Design the upper chassis plate of a round robot base, at most 320 mm across. Origin at its centre, front at -y, angles from the front toward +x.

- Four 32 mm bearings enter 2 mm from above: at the centre, and on radius 130 at -60°, 60° and 180°. Their housings have M3 threads on radius 19, at 0°, 120°, 240° (centre: 60°, 180°, 300°).
- Pulleys, 38.3 mm across, turn 1.5 mm below on these axes; their 23.5 mm hubs rise to the bearings.
- (58, -105): flanged bearing, 21 mm, from below; belt pull 230 N.
- (-58, -108): a 37 mm motor passes through; its mount on top has M3 threads on radius 23.5, at 0°, 120°, 240°.
- M4 idler studs on top: (-75, -33) fixed; (-26, -86) moves 6 mm fore and aft.
- (-45, -35): M8 × 1 switch.
- Twelve M4 spacers below, radius 146.5, from 15° in 30° steps.

The centre carries 115 N. Ten a year.

Everything here depends on where the bearings sit, so I laser-cut the outline and bore the seats afterwards on the mill, in 6061-T6. At ten a year that needs no tooling.

The plate is 305 mm across, which leaves 6 mm outside the spacers' centres. It is 5 mm thick. Pulleys turn 1.5 mm below, so the housings' screws are countersunk from underneath, as are those of the motor mount and the fixed idler. An M4 head sinks 2.5 mm and leaves as much again above it.

The four main seats are 32 mm. The motor pulley's bearing is pressed into a 20.99 mm seat from below. The motor passes a 38 mm hole with 0.5 mm all round. A slot of 10.5 × 4.5 mm gives the belt tensioner its 6 mm.

Two 70 mm windows at ±120° take out 52 g each where nothing is mounted. The mill breaks the edges by 0.4 mm before anodising.

CAD program (CadQuery, mm):

```python
"""Upper plate."""

import math
import cadquery as cq

CLEAR = {3: 3.4, 4: 4.5, 5: 5.5}
SINK = 2.24  # ISO 10642 head, in thread diameters
EDGE = 0.3  # lead-in chamfer
EDGE_BREAK = 0.4  # on both faces of plates too large to tumble
PRESS = 0.01  # comes off a seat that grips (N7)
BIG_BEARING = (20, 32, 7)  # 6804
PULLEY_BEARING = (12, 21, 5)  # F6801


def polar(radius, angle):
    """A point in plan; angles run from the front (-y) toward +x."""
    return radius * math.sin(math.radians(angle)), -radius * math.cos(math.radians(angle))


def circle_of(radius, angles, centre=(0, 0)):
    return [(centre[0] + x, centre[1] + y) for x, y in (polar(radius, a) for a in angles)]


BASE_D, PLATE_T = 305, 5
LEG_R, LEG_ANGLES = 130, (-60, 60, 180)
LEGS = circle_of(LEG_R, LEG_ANGLES)
SPINDLES = [*LEGS, (0, 0)]
SPACERS = circle_of(146.5, range(15, 360, 30))
HOUSING_BOLT_R = 19
HOUSING_ANGLES = (60, 180, 300)
HOUSING_SCREWS = [p for centre, a in zip(SPINDLES, (*LEG_ANGLES, 0)) for p in circle_of(HOUSING_BOLT_R, [a + b for b in HOUSING_ANGLES], centre)]
DRIVE_MOTOR, STEER_MOTOR = (-58, -108), (58, -105)
GEARHEAD_D = 37
MOUNT_BORE = GEARHEAD_D + 1
MOUNT_SCREWS = circle_of(23.5, (0, 120, 240), DRIVE_MOTOR)
HOME_SWITCH = (-45, -35)
HOME_D = 8
BATTERY_ANGLES = (-120, 120)
DRIVE_TENSIONER = (-26, -86)
TENSION_SLOT = 10.5
DRIVE_IDLER = (-75, -33)
BELT_WINDOWS, BELT_WINDOW_D = circle_of(92, BATTERY_ANGLES), 70

TOP = cq.Workplane("XY", origin=(0, 0, PLATE_T))
UNDERSIDE = cq.Workplane(cq.Plane(origin=(0, 0, 0), xDir=(1, 0, 0), normal=(0, 0, -1)))


def from_below(points):
    """Points in plan as the underside's workplane sees them, with y reversed."""
    return [(x, -y) for x, y in points]


# The plate with its windows, chamfered on both faces
plate = (
    cq.Workplane("XY")
    .circle(BASE_D / 2)
    .pushPoints(BELT_WINDOWS)
    .circle(BELT_WINDOW_D / 2)
    .pushPoints([DRIVE_MOTOR])
    .circle(MOUNT_BORE / 2)
    .extrude(PLATE_T)
    .faces("|Z")
    .edges()
    .chamfer(EDGE_BREAK)
)

# From above: tensioner slot, bearing seats with a lead-in chamfer, plain holes
plate = (
    plate.copyWorkplane(TOP)
    .pushPoints([DRIVE_TENSIONER])
    .slot2D(TENSION_SLOT, CLEAR[4], 90)
    .cutThruAll()
    .copyWorkplane(TOP)
    .pushPoints(SPINDLES)
    .cskHole(BIG_BEARING[1], BIG_BEARING[1] + 2 * EDGE, 90)
    .copyWorkplane(TOP)
    .pushPoints(SPACERS)
    .hole(CLEAR[4])
    .copyWorkplane(TOP)
    .pushPoints([HOME_SWITCH])
    .hole(HOME_D)  # M8 x 1
)

# From below: the steering pulley's bearing seat and the countersunk screws
PULLEY_SEAT_D = PULLEY_BEARING[1] - PRESS
plate = (
    plate.copyWorkplane(UNDERSIDE)
    .pushPoints(from_below([STEER_MOTOR]))
    .cskHole(PULLEY_SEAT_D, PULLEY_SEAT_D + 2 * EDGE, 90)
    .copyWorkplane(UNDERSIDE)
    .pushPoints(from_below(HOUSING_SCREWS + MOUNT_SCREWS))
    .cskHole(CLEAR[3], SINK * 3, 90)
    .copyWorkplane(UNDERSIDE)
    .pushPoints(from_below([DRIVE_IDLER]))
    .cskHole(CLEAR[4], SINK * 4, 90)
)

result = plate
```
